Two fork sensors watch one carriage of a linear axis. Design what interrupts their beams. Take x from the carriage's middle at its open end position, heights from the bed. The beams cross at x −11 and +10.2. At the open position both must be clear. The first is a limit, and must switch before the carriage has overrun by 3.5 mm. The forks have a 5 mm slot centred 39.5 mm from the axis' centre plane; their posts reach from z 50.2 up to 59.5, and a lamp stands 0.3 mm up from the slot's floor. The carriage's side face is at 40 mm, with a recess 1 mm deep and 20 wide from its lower edge at z 63 up to z 70.5. In it are M2.5 threads at x ±5.25, z 66.5. One per axis, 300 a year, passing at 500 mm/s.

The width follows from the beams. Half of it must be more than 7.5 mm to trip the limit in time, and less than 10.2 mm to leave home clear. I take 17 mm, so the limit switches after 2.5 mm of overrun and home after 1.7 mm of travel.

A flat blade does the rest. At 1 mm thick it fills the recess flush and runs in the middle of the fork's slot, with 2 mm free on each side. It reaches from z 70 down to z 52. That covers the upper 7.5 mm of the posts and passes 1.5 mm over the lamp.

It is cut by laser from hard 301 stainless, which springs back if it is knocked during service, and tumbled to take off the burr. Corners are rounded to 1.5 mm. Two 2.9 mm holes take the screws.

The model, in build123d:

```python
"""Flag. Flat, about the middle between its screws."""

from build123d import *

CLEAR = {2.5: 2.9, 3: 3.4, 4: 4.5, 5: 5.5}
FLAG_W = 17
FLAG_T = 1
FLAG_Z = (52, 70)
FLAG_R = 1.5
FLAG_SCREW_Z = 66.5
FLAG_PITCH = 10.5  # between the carriage's two M2.5 threads


def span(u, v, r=0, mode=Mode.ADD):
    """A rectangle between two pairs of limits."""
    with Locations((sum(u) / 2, sum(v) / 2)):
        if r:
            RectangleRounded(abs(u[1] - u[0]), abs(v[1] - v[0]), r, mode=mode)
        else:
            Rectangle(abs(u[1] - u[0]), abs(v[1] - v[0]), mode=mode)


def about(width, middle=0):
    return middle - width / 2, middle + width / 2


with BuildPart() as flag:
    with BuildSketch():
        span(about(FLAG_W), [z - FLAG_SCREW_Z for z in FLAG_Z], FLAG_R)
        with GridLocations(FLAG_PITCH, 0, 2, 1):
            Circle(CLEAR[2.5] / 2, mode=Mode.SUBTRACT)
    extrude(amount=FLAG_T)

result = flag.part
```
